Please design the plate that closes a folding camera drone's nose from below and keeps its tilting camera in place.

x is rearward from the aircraft's centre, z up from the floor.

- Body: ends at z 3.3 above the plate and at x -51 behind it. Belly at z 1.8. The nose is round, of radius 33.1 about (-34, 0) at the plate. Screw pilots at (-62.6, ±11.3).
- Camera: a drum of radius 5.6, 12.6 wide, turning about x -61.5, z 7.7. Its 2.4 mm trunnions reach y ±7.7, in seats that open downward.
- Upward stop: at full tilt a 1.8 mm peg on the drum stands at x -57.8, z 5.3, between y -6.3 and -7.7.
- Click spring: a 0.1 mm leaf with 1.3 mm holes at (-53, ±2.9), lying on the plate.
- Arms: knuckles of radius 5.4 turn at (-54.7, ±18.5). Round each, a stop recess of radius 6.95, from 224° to 327° at +y and mirrored at -y, is open below and must be shut.

100,000 a year; removable for service.

One moulding can do all five jobs, so the plate carries its posts and studs with it. It is PC-ABS, 1.5 mm thick and flush with the belly. Two screws hold it, their heads sunk 0.7 mm.

A slot 13.3 mm wide clears the drum from the nose back to x -58.5. Behind that the plate is hollowed to radius 5.8, for 0.2 mm of play. Ending the slot there leaves an edge 0.9 mm thick; carried on under the drum, it would thin out and not fill.

Two posts rise to 0.1 mm below the trunnions and close their seats. A pad on one side, its top at z 4.4, meets the stop peg.

Screws for the leaf would be two more parts. Instead, two 1.1 mm studs pass through its holes and are heat-staked into 2.1 mm heads. Curved ears at the rear corners run on past the plate's edge and shut the arm recesses, 0.12 mm clear of their walls.

CAD program (CadQuery, mm):

```python
"""Nose cover."""

import math
import cadquery as cq

LENGTH = 135
WIDTH = 67
END_R = WIDTH / 2
END_X = LENGTH / 2 - END_R
DRAFT = 1
PLAY = 0.2
SEAT = 0.12
BELLY_Z = 1.8
FLOOR_Z = 3.3
SEAM_Z = 24
BLOCK_SLANT = (-47, (9, 1.4))  # flank of the arm's notch toward the battery: where it leaves the knuckle, and its end
NOSE_COVER_X = -51
COVER_SCREWS = [(-62.6, 11.3), (-62.6, -11.3)]
CLEAR_D = 1.6
SINK_D = 2.8
SINK_H = 0.7
PIVOT_X = 54.7
PIVOT_Y = 18.5
FOLD = 79
KNUCKLE_R = 5.4
BEND_FROM = math.degrees(math.atan2(PIVOT_Y, END_X - PIVOT_X))
TOWER_Z = 10.6
TOOTH_FROM = 224
TOOTH_TO = 248
RECESS_R = 6.95
TILT_X = -61.5
TILT_Z = 7.7
TILT_UP = 22.5
DRUM_R = 5.6
CARRIER_W = 12.6
SLOT_HALF = CARRIER_W / 2 + PLAY
TRUNNION_D = 2.4
STOP_PEG_D = 1.8
STOP_PEG_R = 4.4
STOP_PEG_AT = -10
LEAF_T = 0.1
STAKE_X = -53
STAKE_Y = 2.9
STAKE_D = 1.1
STAKE_HEAD_D = 2.1
STAKE_HEAD_H = 0.55


def polar(r, angle):
    return r * math.cos(math.radians(angle)), r * math.sin(math.radians(angle))


def rib(x0, x1, y0, y1, z0, z1, angle=DRAFT):
    """A rectangular rib, true at z0 and drafted toward z1."""
    return (
        cq.Workplane("XY", origin=((x0 + x1) / 2, (y0 + y1) / 2, z0))
        .rect(x1 - x0, y1 - y0)
        .extrude(z1 - z0, taper=angle)
    )


def notch():
    """The room in a block for an arm's knuckle and its swing, round the front right pivot."""
    r, front = KNUCKLE_R + 0.35, BEND_FROM + FOLD
    angle, (x, y) = BLOCK_SLANT
    start, along = polar(r, front), polar(18, front - 90)
    z0 = BELLY_Z - 0.5
    return (
        cq.Workplane("XY", origin=(-PIVOT_X, PIVOT_Y, z0))
        .moveTo(*start)
        .threePointArc(polar(r, 270), polar(r, angle))
        .lineTo(x, y)
        .lineTo(x, 12)
        .lineTo(start[0] + along[0], start[1] + along[1])
        .close()
        .extrude(TOWER_Z - z0, taper=DRAFT)
    )


def ear():
    """Closes the recess in which a knuckle's tooth swings, at the front right pivot."""
    aside = math.degrees(SEAT / KNUCKLE_R)
    r0, r1 = KNUCKLE_R - 0.8, RECESS_R - SEAT
    start, stop = TOOTH_FROM + aside, TOOTH_TO + FOLD - aside
    middle = (start + stop) / 2
    return (
        cq.Workplane("XY", origin=(-PIVOT_X, PIVOT_Y, 0))
        .moveTo(*polar(r0, start))
        .lineTo(*polar(r1, start))
        .threePointArc(polar(r1, middle), polar(r1, stop))
        .lineTo(*polar(r0, stop))
        .threePointArc(polar(r0, middle), polar(r0, start))
        .close()
        .extrude(FLOOR_Z)
    )


staked = True  # as after staking; False gives the part as moulded, with plain studs 2.1 mm tall

# The body's round end, true at the seam and drawn in by the draft on its way down
round_end = (
    cq.Workplane(cq.Plane((-END_X, 0, SEAM_Z), (1, 0, 0), (0, 0, -1)))
    .circle(END_R)
    .extrude(SEAM_Z - BELLY_Z, taper=DRAFT)
)
ears = ear()
plate = (
    cq.Workplane("XY")
    .box(100, 200, FLOOR_Z, centered=(False, True, False))
    .translate((NOSE_COVER_X - SEAT - 100, 0, 0))
    .union(ears)
    .union(ears.mirror("XZ"))
)
arm_room = notch()
cover = round_end.intersect(plate).cut(arm_room).cut(arm_room.mirror("XZ"))

# Screw holes, sunk from the belly
belly = cq.Workplane(cq.Plane((0, 0, BELLY_Z), (1, 0, 0), (0, 0, -1)))
cover = cover.copyWorkplane(belly).pushPoints(COVER_SCREWS).cboreHole(CLEAR_D, SINK_D, SINK_H)

# the slot ends where the plate is still thick enough to fill
slot_w = 2 * SLOT_HALF + 0.3
slot = cq.Workplane("XY").box(14, slot_w, 5).translate((TILT_X + 3 - 14 / 2, 0, BELLY_Z))
drum = (
    cq.Workplane("XZ", origin=(TILT_X, 0, TILT_Z))
    .circle(DRUM_R + PLAY)
    .extrude(slot_w / 2, both=True)
)
cover = cover.cut(slot).cut(drum)

# Posts under the trunnions, the pad that ends the upward tilt, and studs for the detent leaf
r = TRUNNION_D / 2
post = rib(TILT_X - r, TILT_X + r, SLOT_HALF + 0.2, SLOT_HALF + 1.4, FLOOR_Z, TILT_Z - r - 0.1)
stop_x, stop_z = polar(STOP_PEG_R, STOP_PEG_AT - TILT_UP)
pad = rib(
    TILT_X + stop_x - 0.6, TILT_X + stop_x + 1,
    -SLOT_HALF - 1.4, -SLOT_HALF - 0.2,
    FLOOR_Z, TILT_Z + stop_z - STOP_PEG_D / 2,
)
cover = cover.union(post).union(post.mirror("XZ")).union(pad)

stakes = [(STAKE_X, side * STAKE_Y) for side in (-1, 1)]
studs = (
    cq.Workplane("XY", origin=(0, 0, FLOOR_Z))
    .pushPoints(stakes)
    .circle(STAKE_D / 2)
    .extrude(LEAF_T + STAKE_HEAD_H * (1 if staked else (STAKE_HEAD_D / STAKE_D) ** 2))
)
cover = cover.union(studs)
if staked:
    heads = (
        cq.Workplane("XY", origin=(0, 0, FLOOR_Z + LEAF_T))
        .pushPoints(stakes)
        .circle(STAKE_HEAD_D / 2)
        .extrude(STAKE_HEAD_H)
    )
    cover = cover.union(heads)

result = cover
```
